Design the see-through part of a hanging spice jar. Heights are from the rim of the cup that closes it below.

- Cup: ABS, 49 mm across, with a step inside its rim: a ledge 1.6 mm down, from 44.6 to 46.6 mm across. The joint must be permanent and tight.
- Cap: internal thread of 2.5 mm pitch, 1.5 turns, 27.6 mm across its root and 26.3 mm across its crest, with 45° flanks. Its ridge is 0.5 mm wide at the crest, and the middle of the ridge starts 7.15 mm above the cap's lower edge. A sealing shoulder lies 13.2 mm above the cap's lower edge. That edge may be up to 59 mm above the cup.
- The jar leaves its holder sideways through a mouth 32.5 mm wide, with the part just under the cap.
- Cup (24 ml) and body together hold at least 70 ml.
- Load: 80 g of spice, hanging from the cap.
- Food contact, washed by hand. The maker is an injection moulder.
- Yearly: 800,000.

The inside is about 45 mm wide at the cup and 23 mm at the mouth. I let it narrow upward all the way, so a solid core leaves through the open bottom. The result is a pear, 50 mm high, that slims to 30.8 mm under the cap and passes the 32.5 mm mouth. With the cup it holds 82 ml.

SAN is clear and stiff, and it welds to ABS by ultrasound. The lip enters the cup's step, and a ridge on it, 0.45 mm high, melts until the body's edge lands on the cup. A small bevel beside the ridge traps the flash.

The neck is 13.5 mm high, so its rim meets the cap's shoulder and seals there. Its thread is 27.4 mm across and overlaps the cap's by 0.55 mm all round. Two slides form the neck. The wall is 1.4 mm through most of the pear.

The model, in FreeCAD:

```python
"""Jar body. A clear pear, open below. The ridge on its lip melts into the foot cup's step in an ultrasonic welder, until the shoulder lands."""

from math import radians, tan
import FreeCAD as App
import Part
from FreeCAD import Vector

INNER_FILLET = 0.5
LEAN = tan(radians(0.6))
BELLY_R = 24.5
BODY_H = 50
BODY_WALL = 1.4
SEAM_BORE = 22.3
LIP_W = 0.9
LIP_H = 1.5
DIRECTOR_W, DIRECTOR_H, FLASH_TRAP = 0.5, 0.45, 0.25  # the energy director, and a bevel that traps the flash
PEAR = [(BELLY_R, 0), (24, 8), (22, 17.5), (18.6, 27), (16.2, 37), (15.4, BODY_H)]  # radius, height
NECK_T, NECK_E, NECK_BORE, NECK_H = 27.4, 26.1, 23.4, 13.5  # the maker's own neck, matched to the cap
PITCH, THREAD_Z, THREAD_TURNS, CREST_W = 2.5, 8.5, 1.5, 0.5  # flanks of 45 degrees


def vectors(points):
    """Pairs of radius and height, as points in the XZ plane."""
    return [Vector(r, 0, z) for r, z in points]


def spline(points, tangent):
    direction = Vector(tangent[0], 0, tangent[1])
    curve = Part.BSplineCurve()
    curve.interpolate(Points=vectors(points), InitialTangent=direction, FinalTangent=direction)
    return curve.toShape()


def tangent_arc(start, tangent, end):
    """An arc from start to end, which leaves start along the unit vector tangent."""
    chord = end - start
    length = chord.Length
    middle = start + (tangent + chord * (1 / length)) * (length**2 / (2 * (length + tangent.dot(chord))))
    return Part.Arc(start, middle, end).toShape()


def rounded(before, point, after):
    """The arc that rounds the corner at point, between two straight lines."""
    arrive = (point - before).normalize()
    leave = (after - point).normalize()
    setback = INNER_FILLET * tan(arrive.getAngle(leave) / 2)
    return tangent_arc(point - arrive * setback, arrive, point + leave * setback)


def thread(root, crest, z):
    """A right-hand ridge on a wall of radius root, which starts on +x at the height z."""
    sunk = root + (0.3 if root > crest else -0.3)  # its ends have no run-out
    half = CREST_W / 2 + abs(crest - sunk)
    path = Part.makeHelix(PITCH, PITCH * THREAD_TURNS, root)
    points = vectors([(sunk, -half), (crest + 0.01, -CREST_W / 2), (crest, CREST_W / 2), (sunk, half)])
    profile = Part.makePolygon(points + [points[0]])
    ridge = Part.Wire(path).makePipeShell([profile], True, True)
    ridge.translate(Vector(0, 0, z))
    return ridge


lip_r, top, bore, ridge_r = SEAM_BORE + LIP_W, BODY_H + NECK_H, NECK_BORE / 2, SEAM_BORE + LIP_W / 2
inside = [(SEAM_BORE, -LIP_H), (SEAM_BORE - 0.4, 9), *[(r - BODY_WALL, z) for r, z in PEAR[2:5]], (PEAR[-1][0] - BODY_WALL + 0.1, BODY_H - 2)]
neck = vectors([(NECK_E / 2, BODY_H), (NECK_E / 2, top), (bore - NECK_H * LEAN, top), (bore, BODY_H - 1)])
lip = [(ridge_r - DIRECTOR_W / 2, -LIP_H), (ridge_r, -LIP_H - DIRECTOR_H), (ridge_r + DIRECTOR_W / 2, -LIP_H), (lip_r, FLASH_TRAP - LIP_H), (lip_r, 0)]

# the inner wall stops short of the shoulder, and an arc rounds the corner between them
wall = spline(inside, (-0.03, 1))
wall_top = vectors(inside)[-1]
shoulder = (neck[-1] - wall_top).normalize()
setback = INNER_FILLET * tan(wall.tangentAt(wall.LastParameter).getAngle(shoulder) / 2)
wall_end = wall.getParameterByLength(wall.Length - setback)
arc_end = wall_top + shoulder * setback
arc = tangent_arc(wall.valueAt(wall_end), wall.tangentAt(wall_end), arc_end)
wall = wall.Curve.toShape(wall.FirstParameter, wall_end)

pear_top = vectors(PEAR)[-1]
neck_foot = rounded(pear_top, neck[0], neck[1])
bore_foot = rounded(neck[2], neck[3], arc_end)

outline = Part.Wire(
    [
        spline(PEAR, (-0.02, 1)),
        Part.makeLine(pear_top, neck_foot.valueAt(neck_foot.FirstParameter)),
        neck_foot,
        *Part.makePolygon(
            [
                neck_foot.valueAt(neck_foot.LastParameter),
                neck[1],
                neck[2],
                bore_foot.valueAt(bore_foot.FirstParameter),
            ]
        ).Edges,
        bore_foot,
        Part.makeLine(bore_foot.valueAt(bore_foot.LastParameter), arc_end),
        arc,
        wall,
        *Part.makePolygon(vectors([inside[0], *lip, PEAR[0]])).Edges,
    ]
)
section = Part.Face(outline)
body = section.revolve(Vector(0, 0, 0), Vector(0, 0, 1), 360)
body = body.fuse(thread(NECK_E / 2, NECK_T / 2, BODY_H + THREAD_Z))

result = body
Part.show(result)
```
